The open door of a vacuum box comes to rest on a rubber buffer. The buffer is to sit on the end of a stainless stiffening tube on the box's rear wall, and this part joins the two and closes the tube.

Datum: the tube's end face and its axis.
- Tube: 35 mm square outside, 3 mm wall, 3 mm corners, 304. The joint is a weld all round.
- Buffer: 25 mm diameter, with an M6 stud 18 mm long.
- The buffer's base must cross the tube's axis 17.8 mm beyond the end face. Its axis leans 30° from the tube's, away from the box, so that the door meets it squarely.
- Load: 610 N along the buffer's axis, when the door is shoved against its stop.
- Indoors, washed after pickling.
- Forty a year.

A flat cap would point the buffer along the tube, and the door would strike its edge. The cap is therefore a solid wedge, sawn from 35 mm square 304 bar with one cut at 30°. Its four long edges are then rounded to 3 mm. It so matches the tube's outline and corners, and the weld runs round flush faces.

Its height is 17.8 mm on the axis and runs from about 8 to 28 mm across the section. An M6 hole is tapped square to the sloping face. Measured along its own axis it is 20.5 mm long, so the 18 mm stud screws fully in and the buffer's base seats on the metal. The hole comes out inside the tube.

The 610 N passes straight through the solid wedge into the tube's end. Even in the tube's 3 mm wall that is only a few MPa, so strength decides nothing here; the angle and the thread length do.

CAD program (OpenSCAD, mm):

```openscad
// Buffer cap.

$fn = 96;

CUBE = 430;
OUT = CUBE / 2;
TUBE = 35;
TUBE_R = 3;
TUBE_L = 414;
BUFFER_H = 20;
BUFFER_LEAN = 30;
COLLAR_L = 36;
DOOR_T = 22;
DOOR_GAP = 1;  // as latched; vacuum closes it
DOOR_X = -(CUBE / 2 + COLLAR_L + DOOR_GAP + DOOR_T);  // outer face
HINGE_Y = 191;
KNUCKLE = 16;
LEAF_T = 7;
EYE = KNUCKLE / 2;
HINGE_X = DOOR_X - LEAF_T + EYE;
BUFFER_REACH = BUFFER_H + EYE - LEAF_T + (OUT + TUBE / 2 - HINGE_Y) * sin(BUFFER_LEAN);
BUFFER_CAP_L = -HINGE_X - TUBE_L / 2 - BUFFER_REACH / cos(BUFFER_LEAN);

module buffer_seat() {
    translate([0, 0, BUFFER_CAP_L])
        rotate([0, -BUFFER_LEAN, 0])
            children();
}

difference() {
    linear_extrude(TUBE)
        offset(r = TUBE_R)
            square(TUBE - 2 * TUBE_R, center = true);

    buffer_seat() {
        // everything above the leaning seat
        translate([-TUBE, -TUBE, 0])
            cube(2 * TUBE);
        cylinder(h = 4 * TUBE, d = 6, center = true);  // M6
    }
}
```
